The last pinion in a servo's gear train turns the output wheel at a third of its own speed and delivers 1.96 N m to it at stall. That wheel has 33 teeth of module 0.5 at 20°, profile shift -0.4 and a 4 mm face, on an axis 11 mm away; taking the lower face of its teeth as z = 0, the pinion runs greased on a fixed, hardened 2 mm pin between end faces at z = -0.15 and 6.75 mm, and must carry a separate driving wheel, 2 mm thick, from z = 4.5. Speed reaches 250 rpm, and 50,000 pinions are needed a year.

A 3:1 ratio against 33 teeth gives 11 teeth. So few would be undercut without a profile shift of about 0.35; I use +0.4, which also matches the wheel's -0.4 and keeps the 11 mm centres.

At stall the tooth force is 1.96 N m / 8.25 mm = 238 N. Over a 4 mm face at module 0.5, with a form factor of 3, that is 357 MPa at the root, so the steel is case-hardened 16MnCr5. It is turned, reamed to 2.03 mm and hobbed through from end to end.

For the driving wheel, the last 2.2 mm of the teeth are turned down from 6.9 to 6.2 mm. The stub keys and centres the wheel, and the step behind it sets its height. The stub stands 0.2 mm proud and takes the thrust. Overall length is 6.7 mm.

The part in CadQuery (millimetres):

```python
"""Third pinion, drawn upside down: z = 0 here is the stub's end, which lies at z = 6.7 in the brief."""

import math
import cadquery as cq


class Teeth:
    def __init__(self, module, count, shift, thinned=0.02, topped=0, angle=20):
        self.module = module
        self.count = count
        self.shift = shift
        self.thinned = thinned
        self.topped = topped
        self.angle = angle


SHIFT = 0.4
THIRD_PINION = Teeth(0.5, 11, SHIFT)
FIRST_FACE = 1
SECOND_FACE = 1.5
THIRD_FACE = 2
OUTPUT_FACE = 4
THIRD_STUB_D = 6.2
THIRD_HUB = 0.2  # the stub stands this far proud of the driving wheel and takes the thrust, so that the wheel's teeth clear what lies above them
THIRD_STUB_LENGTH = THIRD_FACE + THIRD_HUB
EDGE_BREAK = 0.1
GEAR_GAP = 0.5
FLOOR = 23  # of the gear room
FIRST_Z = FLOOR + 0.4
SECOND_Z = FIRST_Z + FIRST_FACE + GEAR_GAP
OUTPUT_Z = SECOND_Z + SECOND_FACE + GEAR_GAP
THIRD_Z = OUTPUT_Z + OUTPUT_FACE + GEAR_GAP
GEAR_TOP = THIRD_Z + THIRD_STUB_LENGTH
THIRD_PINION_LENGTH = GEAR_TOP - OUTPUT_Z
CENTRE_PIN_D = 2
CENTRE_PLAY = 0.03


def polar(radius, angle):
    return radius * math.cos(angle), radius * math.sin(angle)


def tip_d(teeth):
    return teeth.module * (teeth.count + 2 + 2 * (teeth.shift - teeth.topped))


def root_d(teeth):
    return teeth.module * (teeth.count - 2.5 + 2 * teeth.shift)


def base_r(teeth):
    return teeth.module * teeth.count / 2 * math.cos(math.radians(teeth.angle))


def half_tooth(teeth, radius):
    """Half the angle that a tooth takes at this radius."""
    pressure, here = math.radians(teeth.angle), math.acos(min(base_r(teeth) / radius, 1))
    thick = math.pi / 2 + 2 * teeth.shift * math.tan(pressure) - teeth.thinned / teeth.module
    return thick / teeth.count + math.tan(pressure) - pressure - math.tan(here) + here


def toothed(teeth):
    """Outline of an involute gear with a tooth on +x."""
    root, tip, pitch = root_d(teeth) / 2, tip_d(teeth) / 2, 2 * math.pi / teeth.count
    foot, toe = max(root + 0.45 * teeth.module, base_r(teeth)), 0.25 * teeth.module / root
    waist = half_tooth(teeth, foot)
    rounded_root = [(root, waist + toe), (0.7 * root + 0.3 * foot, waist + 0.35 * toe), (foot, waist)]
    flank = [(r, half_tooth(teeth, r)) for r in (foot, 0.55 * foot + 0.45 * tip, tip)]
    land = [(tip, side * half_tooth(teeth, tip)) for side in (-1, 0, 1)]
    gap = [(root, waist + toe), (root, pitch / 2), (root, pitch - waist - toe)]
    rising = [[(r, -a) for r, a in arc] for arc in (rounded_root, flank)]
    arcs = [*rising, land, flank[::-1], rounded_root[::-1], gap]
    outline = cq.Workplane("XY").moveTo(*polar(root, -waist - toe))
    for k in range(teeth.count):
        for _, middle, end in arcs:
            outline = outline.threePointArc(*[polar(r, k * pitch + a) for r, a in (middle, end)])
    return outline.close()


def turned(profile):
    """A blank turned about z from its half section, (radius, height)."""
    return cq.Workplane("XZ").polyline(profile).close().revolve(360, (0, 0, 0), (0, 1, 0))


def pinion_profile(teeth, length, stub_d, stub_length):
    """Outside of a pinion's blank, from its stub's end (z = 0) to its free end."""
    stub, tip = stub_d / 2, tip_d(teeth) / 2
    return [(stub - EDGE_BREAK, 0), (stub, 2 * EDGE_BREAK), (stub, stub_length), (tip, stub_length), (tip, length - EDGE_BREAK), (tip - EDGE_BREAK, length)]


teeth = THIRD_PINION
length = THIRD_PINION_LENGTH
stub_d = THIRD_STUB_D
stub_length = THIRD_STUB_LENGTH
bore = CENTRE_PIN_D + CENTRE_PLAY

outside = [(r + 0.01 * (r == tip_d(teeth) / 2), z) for r, z in pinion_profile(teeth, length, stub_d, stub_length)]
blank = turned([(bore / 2, 0), *outside, (bore / 2, length)])

result = toothed(teeth).extrude(length).intersect(blank)
```
